The upright wall of a 50-litre steam chamber, in a laboratory autoclave that one person must be able to move.

- Clear bore of 300 mm from end to end; baskets 297 mm across, measured over the ends of their handles, are lifted through it.
- It fills the 578 mm between a bottom head (300 mm inside, 310 outside) and a flange neck (300 inside, 306 outside). Both joints are permanent and steam-tight.
- Three ports in one vertical line on the right, 150, 320 and 510 mm above the lower end. Each takes a stainless boss with a 17.8 mm spigot, also steam-tight.
- Pressure up to 0.26 MPa, where the safety valve opens; saturated steam up to 135 °C.
- Spilt media, water and ethanol touch the inside.
- Weight counts: the whole machine has a limit of 85 kg.
- Quantity: 1,500 a year.

Pressure, corrosion and weight decide this part. I use 304 stainless sheet, 2 mm thick, laser-cut flat with its three port holes, then rolled and closed with one butt-welded seam.

At 0.26 MPa the hoop stress is 0.26 × 151 / 2 = 20 MPa. At the edge of a port it rises to about 2.5 times that, 50 MPa, still far below the 150 MPa or so at which 304 yields at 135 °C (cold, it is about 205 MPa). A 3 mm wall would add about 4.4 kg and gain nothing the pressure asks for.

The bore is 300 mm, the same as in the head and the flange neck, so the inside runs through both end joints without a ledge to catch a basket or hold spilt media. The thicker walls of those neighbours step outward.

The port holes are 18 mm. That leaves 0.1 mm round each spigot, which centres the boss for welding. Holes this small barely disturb the rolling.

The model, in CadQuery:

```python
"""Shell."""

import cadquery as cq

GAUGE_Z = 810
BORE_R = 150
SHELL_T = 2
HEAD_SEAM_Z = 300
NECK_SEAM_Z = 878
PORT_D = 18
PORT_ZS = {"gauge": GAUGE_Z, "safety": 620, "exhaust": 450}

ports = (
    cq.Workplane("YZ", origin=(BORE_R - 5, 0, 0))
    .pushPoints([(0, z - HEAD_SEAM_Z) for z in PORT_ZS.values()])
    .circle(PORT_D / 2)
    .extrude(10)
)

shell = (
    cq.Workplane("XY")
    .circle(BORE_R + SHELL_T)
    .circle(BORE_R)
    .extrude(NECK_SEAM_Z - HEAD_SEAM_Z)
    .cut(ports)
)

result = shell
```
